To tighten a drive chain, an M12 screw pushes a wheel bearing housing along the outside of a tractor's side plate, and this part is the screw's fixed abutment. The screw's axis lies 20.5 mm off the plate, at the axle's height; the housing's rim starts as little as 3 mm from the part and moves 22 mm away, and a locknut bears on the part's far face. Should the housing's own bolts slip, the screw must hold the chain's full 14.6 kN without bending its abutment for good; road dirt and de-icer reach it, and the yearly need is 400.

The part is a small upright plate, welded to the side plate by its foot and tapped M12 for the screw. I cut it by laser from 12 mm S355, which gives the thread nearly seven turns and a flat face for the locknut.

The worst case bends it at the foot: 14.6 kN × 20.5 mm = 300 N m. With a width of 40 mm the section modulus is 40 × 12² / 6 = 960 mm³, so the stress is 312 MPa. That is below the 355 MPa yield but not by much, which I accept for a load that comes only after the housing's bolts have slipped. In S235 the lug would bend.

It is 34 mm tall, so 7.5 mm of metal remains beyond the thread.

The part in build123d (millimetres):

```python
"""Jack lug. Its screw pushes the wheel bearing housing along the side plate, to tighten the chain.

The origin lies on the screw's axis, in the face that the locknut bears on. x points away from the side plate,
on which the foot stands at x = -20.5; the housing lies toward -z.
"""

from build123d import *

CUT = Mode.SUBTRACT


def pair(half, middle=0):
    return (middle + half, middle - half)


DOUBLER_T = 14.5
HOUSING_T = 12
JACK_LUG = (40, 34, 12)


def block(xs, ys, zs, r=0, along=Axis.Z, mode=Mode.ADD):
    """A box between limits, its edges along one axis rounded."""
    box = Solid.make_box(*(abs(a - b) for a, b in (xs, ys, zs)), Plane((min(xs), min(ys), min(zs))))
    add(box.fillet(r, box.edges().filter_by(along)) if r else box, mode=mode)


def holes(d, places, depth=20, above=20):
    """Holes from above each place down to depth under it."""
    add([Solid.make_cylinder(d / 2, depth + above, Plane(at).offset(-depth)) for at in places], mode=CUT)


(width, height, t), foot = JACK_LUG, -DOUBLER_T - HOUSING_T / 2
with BuildPart() as lug:
    block((foot, foot + height), pair(width / 2), (-t, 0))
    holes(12, [Pos()])

result = lug.part
```
